In a gel imager, a motor-driven filter wheel turns between a steel bulkhead and a camera lens. Its housing must keep all stray light from the lens and carry motor and camera. Distances are from the bulkhead's rear face and the wheel's axis. The bulkhead has M4 nuts on a 110 mm square and a 43 mm light port 39 mm above the axis. The wheel is 120 mm across and lies from 3 to 7 mm; its 26 mm hub flange ends at 11 mm, and a 14 mm boss at 16.5 mm. The 42 mm lens comes in from behind to 13 mm. A NEMA 11 stepper, with 22 x 2 mm pilot and M2.5 threads on a 23 mm square, sits at 21 mm. So do the feet of the camera's bracket; camera and lens weigh 0.67 kg, or 6.6 N. An M5 x 0.5 home sensor points at the wheel 36 mm aside and 36 mm below the axis. Electronics begin 76 mm below the axis. Yearly need: 1,500.

Motor, wheel and lens must share one geometry, so the housing is milled from 6061-T6, with pocket and all holes cut from the open side in one set-up. Black anodising absorbs stray light.

It is 134 mm square and 21 mm thick. A pocket 124 mm across gives the wheel 2 mm all round and leaves 5 mm walls. At 16 mm deep it clears the hub flange and the heads of the motor screws. The 5 mm floor lets M2.5 x 8 screws reach 3 mm into the motor.

The 22.1 mm bore centres the motor by its pilot, while the 2.9 mm screw holes have play and don't fight it. The hub's boss runs into the same bore. The lens passes a 43 mm hole with 0.5 mm round it, which a foam ring covers behind.

A 2 mm deep rebate round the pocket, beside which 1.75 mm of wall remains, takes a 3 mm foam ring. The ring is squeezed by a third while the metal face sits hard on the bulkhead. The four M4 holes lie in the corners, outside the pocket.

CAD program (CadQuery, mm):

```python
"""Wheel housing."""

import cadquery as cq

FILTER_R = 39
HOUSING, HOUSING_R, HOUSING_T, POCKET_D, POCKET_H, HOUSING_HOLES, HOUSING_BORE = 134, 12, 21, 124, 16, 110, 4.5
MOTOR_PILOT = 22
MOTOR_HOLES = 23
MOTOR_BORE = 2.9
MOTOR_SEAT = MOTOR_PILOT + 0.1
LENS_BORE = 43
SEAL_REBATE = (130.5, 2)
HOME_AT = (36, -36)
HOME_THREAD = 5


def make_wheel_housing():
    return (
        cq.Workplane("XY")
        .box(HOUSING, HOUSING, HOUSING_T, centered=(True, True, False))
        .edges("|Z")
        .fillet(HOUSING_R)
        .rarray(HOUSING_HOLES, HOUSING_HOLES, 2, 2)
        .circle(HOUSING_BORE / 2)
        .cutBlind(HOUSING_T)
        .pushPoints([(0, 0)])
        .circle(POCKET_D / 2)
        .cutBlind(POCKET_H)
        .pushPoints([(0, 0)])
        .circle(SEAL_REBATE[0] / 2)
        .cutBlind(SEAL_REBATE[1])
        .pushPoints([(0, 0)])
        .circle(MOTOR_SEAT / 2)
        .cutBlind(HOUSING_T)
        .pushPoints([(0, FILTER_R)])
        .circle(LENS_BORE / 2)
        .cutBlind(HOUSING_T)
        .rarray(MOTOR_HOLES, MOTOR_HOLES, 2, 2)
        .circle(MOTOR_BORE / 2)
        .cutBlind(HOUSING_T)
        .pushPoints([HOME_AT])
        .circle(HOME_THREAD / 2)
        .cutBlind(HOUSING_T)
    )


result = make_wheel_housing()
```
